Each axle of our racing car is driven by a small bevel pinion on a short shaft; I need that as one piece. Two go in each car, 6,000 a year.

The datum is the point where the pinion's axis crosses the axle's at a right angle; distances run along the pinion's axis, in mm.

The crown wheel has 32 teeth, module 0.8, with 25° flanks and a face of 3.2. The reduction should be close to 2.5. Two ball bearings, 5 x 8 x 2.5, start at 14.2 and 19; the first one's inner ring takes the thrust. From 21.6 a steel hub with a 5 mm bore slides on, held by an M3 set screw at 29.3. Inside that hub another shaft's end stands at 33.

It turns at 5,100 rpm in grease. Torque is 0.03 N m in steady running and 0.19 N m at motor stall.

Thirteen teeth give 32/13 = 2.46. With 25° flanks so few teeth are not undercut: the pinion meshes like a spur gear of 14, and the limit is about 11.

Zinc is die cast, which forms the teeth in the tool with no gear cutting. The shank is cast with stock and then turned, since the bearings need a true 5.00.

At stall the teeth carry 0.19 N m at a mean radius of 4.6 mm, or 42 N. Over the 3.2 face that is roughly 55 MPa at the root. Steady running gives under a sixth of it, so zinc will do.

A collar of 5.9 behind the teeth bears only on the first bearing's inner ring. Past the bearings the shank drops to 4.97, so the hub slides on easily. A flat 0.5 deep from 26.1 takes the set screw. The shank ends at 32.5, 0.5 short of the other shaft.

CAD program (CadQuery, mm):

```python
"""Bevel pinion."""

import math
import cadquery as cq

DRAFT = 0.7
SIDES = (1, -1)  # left, right
LEAD = 0.3  # lead-in chamfers
PINION_BEARINGS = (14.2, 19)
BEVEL_M, BEVEL_TEETH, CROWN_TEETH, BEVEL_FACE = 0.8, 13, 32, 3.2
SOCKET_FROM = 21.6
PINION_FLAT, PINION_END, PINION_SHANK = 26.1, 32.5, 4.97


def polar(radius, degrees):
    return radius * math.cos(math.radians(degrees)), radius * math.sin(math.radians(degrees))


def turned(*profile):
    """The solid that a profile of (radius, z) sweeps about z."""
    return cq.Workplane("XZ").polyline(profile).close().revolve(360, (0, 0, 0), (0, 1, 0))


def flank(module, teeth, radius, pressure, backlash):
    """Half the angle that an involute tooth spans at a radius."""
    pitch, angle = module * teeth / 2, math.radians(pressure)
    here = math.acos(min(1, pitch * math.cos(angle) / radius))
    return math.degrees((math.pi * module / 2 - backlash) / (2 * pitch) + math.tan(angle) - angle - math.tan(here) + here)


def bevel_teeth(module, teeth, mate, face, back, toe):
    """A straight bevel wheel with its apex at the origin and a gap toward +x; 25 degree flanks. toe and back: its two flat faces."""
    cone = math.degrees(math.atan2(teeth, mate))
    length = module * math.hypot(teeth, mate) / 2
    (cos, sin), inner = polar(1, cone), 1 - face / length
    virtual = module * teeth / 2 / cos
    at = lambda height, share=1: (share * (length * sin + height * cos), share * (length * cos - height * sin))
    tip, root = 0.95 * module, -1.25 * module
    wheel = turned(
        (0, toe),
        (at(root, inner)[0] - 0.2, toe),
        at(tip, inner),
        at(tip),
        (at(tip)[0] + (back - at(tip)[1]) * math.tan(math.radians(DRAFT)), back),
        (0, back),
    )

    def gap(share):
        points = []
        for radius in (virtual + root, virtual, virtual + tip + 0.25):
            span = 180 * module / (2 * virtual) - flank(module, teeth / cos, radius, 25, 0.1)
            height, side = polar(radius, span)
            points.append((share * (height - virtual), share * side))
        left, right = ([(height, way * side) for height, side in points] for way in SIDES)
        r, z = at(0, share)
        return (
            cq.Workplane(cq.Plane(origin=(r, 0, z), xDir=(cos, 0, -sin), normal=(sin, 0, cos)))
            .moveTo(*left[0])
            .threePointArc(left[1], left[2])
            .lineTo(*right[2])
            .threePointArc(right[1], right[0])
            .close()
            .val()
        )

    space = cq.Workplane(obj=cq.Solid.makeLoft([gap(inner - 0.15), gap(1.45)], True))
    for k in range(teeth):
        wheel = wheel.cut(space.rotate((0, 0, 0), (0, 0, 1), 360 * k / teeth))
    return wheel


back, end = PINION_BEARINGS[0] - 0.3, PINION_END
pinion = bevel_teeth(BEVEL_M, BEVEL_TEETH, CROWN_TEETH, BEVEL_FACE, back, 10.1)
pinion = pinion.union(
    turned(
        (0, back),
        (2.95, back),
        (2.95, PINION_BEARINGS[0]),
        (2.5, PINION_BEARINGS[0]),
        (2.5, SOCKET_FROM - 0.1),
        (PINION_SHANK / 2, SOCKET_FROM),
        (PINION_SHANK / 2, end - LEAD),
        (2.2, end),
        (0, end),
    )
)
# flat for the set screw
pinion = pinion.cut(cq.Workplane(origin=(-3, 2, PINION_FLAT)).box(6, 1, end - PINION_FLAT, centered=False))

result = pinion
```
